A camera head on a folding mast has to stay upright while the mast leans at 128, 88, 48 or 8° above the horizontal. Design the head's half of the hinge.

Datum: the hinge axis. The mast's half is a flat eye, 12 mm thick and 39 across, whose face lies in the plane of the mast's centre line. Yours meets it there from the left, looking forward. The mast's angles count from the forward horizontal, so at 128° it leans back. An M8 clamping screw passes the axis into the mast's half, and a 6 mm pull-out pin, 25 mm grip, locks the angle. The pin sits on the mast's line, 14 mm beyond the axis.

Above, the head's can has a 36 mm bore and a 44 mm end face, 31 mm over the axis. Four M4 screws enter radially at 42, 45° off the hinge axis, and must come out for service.

The head weighs 2 kg, centred 250 mm up; allow 3 g in bumps. Outdoors, 30 a year.

In a bump the head turns the hinge with 2 × 3 × 9.81 × 0.25 = 15 N m, and the pin at 14 mm takes about 1.05 kN. In an eye 12 mm thick that is 15 MPa on the hole's wall, so 6061 will do.

Four 6.1 mm holes on the 14 mm radius, at -38, 2, 42 and 82° from the post's line, match the four mast angles. They leave 3.5 mm between neighbours and 2.6 to the side of the 39 mm eye. The pivot hole is a plain 8.4, as the thread is in the other half.

The eye lies wholly to one side of the post's centre line, so the two halves clamp flat and the head stays in line with the mast. A 40 mm collar stops the can at 31 mm. Above it a 35.9 mm spigot slides into the can. Its 24 mm bore leaves a 6 mm wall for the M4 threads. I mill it from solid.

The model, in build123d:

```python
"""Post knuckle. The hinge axis is z, x runs up the post and y forward; the face at z = 0 meets the mast's half."""

import math
from build123d import *

MAST_PITCH = 128
FIT = 0.04  # off a spigot or a running shaft
PITCH = {2.5: 0.45, 3: 0.5, 4: 0.7, 5: 0.8, 6: 1, 8: 1.25, 12: 1.5, 16: 1.5}  # ISO 261
CLEARANCE = {2.5: 2.9, 3: 3.4, 4: 4.5, 5: 5.5, 6: 6.6, 8: 8.4}  # ISO 273
X, Y, Z = Vector(1, 0, 0), Vector(0, 1, 0), Vector(0, 0, 1)
FEATURES = []  # the machined features of the piece being built, in order


def note(kind, **sizes):
    FEATURES.append(dict(kind=kind, **sizes))


def polar(radius, angle):
    return radius * math.cos(math.radians(angle)), radius * math.sin(math.radians(angle))


def level(spots, z):
    return [(x, y, z) for x, y in spots]


def round_about(axis, d, station, angles):
    """Points round a cylinder on x or z, each with its outward direction."""
    ways = [(Y if axis == X else X).rotate(Axis((0, 0, 0), axis), angle) for angle in angles]
    return [(tuple(axis * station + way * d / 2), way) for way in ways]


def boss(d, start, end, axis=Z, through=(0, 0, 0), mode=Mode.ADD):
    """A cylinder between two stations of an axis."""
    add(Solid.make_cylinder(d / 2, abs(end - start), Plane(Vector(through) + axis * min(start, end), z_dir=axis)), mode=mode)


def cutter(profile, points, out):
    """Cuts a round profile of (radius, depth) at each point; out is the normal of the face."""
    edge = [(0, 0, 0), *[(r, 0, -depth) for r, depth in profile]]
    tool = Solid.revolve(Face(Wire.make_polygon(edge)), 360, Axis.Z)
    add([tool.moved(Location(Plane(point, z_dir=out))) for point in points], mode=Mode.SUBTRACT)


def drilled(points, out, d, depth, ream=False, sink=0):
    """Holes through a wall of that depth, countersunk to that diameter."""
    mouth = [(sink / 2, 0), (d / 2, (sink - d) / 2)] if sink else [(d / 2, 0)]
    cutter([*mouth, (d / 2, depth), (0, depth)], points, out)
    note("hole", points=points, out=out, d=d, depth=depth, through=True, ream=ream, **({"sink": sink} if sink else {}))


def clear(points, out, thread, depth):
    drilled(points, out, CLEARANCE[thread], depth)


def tapped(points, out, thread, depth, through=False, sink=0):
    """Tapped holes, countersunk to that diameter; a blind one is drilled two pitches deeper and ends in the drill's point."""
    core, floor = thread - PITCH[thread], depth + 2 * PITCH[thread]
    end = [(0, depth)] if through else [(core / 2, depth), (core / 2, floor), (0, floor + 0.3 * core)]
    mouth = [(sink / 2, 0), (thread / 2, (sink - thread) / 2)] if sink else [(thread / 2, 0)]
    cutter([*mouth, (thread / 2, depth), *end], points, out)
    note("hole", points=points, out=out, d=core, depth=depth if through else floor, through=through, tap=thread, tap_depth=depth, **({"sink": sink} if sink else {}))


TUBE_D = 40
TUBE_WALL = 2
TUBE_BORE = TUBE_D - 2 * TUBE_WALL
CORNERWISE = (45, 135, 225, 315)
EYE_R = 20
EYE_T = 12
KNUCKLE_SEAT = 31
KNUCKLE_END = 55
KNUCKLE_NECK = 25
INDEX_R, INDEX_D, INDEX_PITCHES = 14, 6, [MAST_PITCH - 40 * k for k in range(4)]  # a pin locks the hinge, with the mast at one of these angles
POST_SCREW_Z = 42  # the head's can is screwed on here, and comes off for service


def knuckle(index, play, bore):
    with BuildSketch() as eye:
        Circle(EYE_R - 0.5)
        Rectangle(KNUCKLE_NECK, 2 * EYE_R - 1, align=(Align.MIN, Align.CENTER))
    extrude(eye.sketch, EYE_T)
    drilled(level([polar(INDEX_R, angle) for angle in index], EYE_T), Z, INDEX_D + 0.1, EYE_T)
    boss(TUBE_D, KNUCKLE_NECK, KNUCKLE_SEAT, X)
    boss(TUBE_BORE - play, KNUCKLE_SEAT, KNUCKLE_END - 0.5, X)
    boss(bore, KNUCKLE_SEAT, KNUCKLE_END, X, mode=Mode.SUBTRACT)


with BuildPart() as piece:
    knuckle([90 - pitch for pitch in INDEX_PITCHES], 2 * FIT, 24)
    clear([(0, 0, EYE_T)], Z, 8, EYE_T)
    for point, out in round_about(X, TUBE_BORE, POST_SCREW_Z, CORNERWISE):
        tapped([point], out, 4, 6.5, through=True)

result = piece.part
```
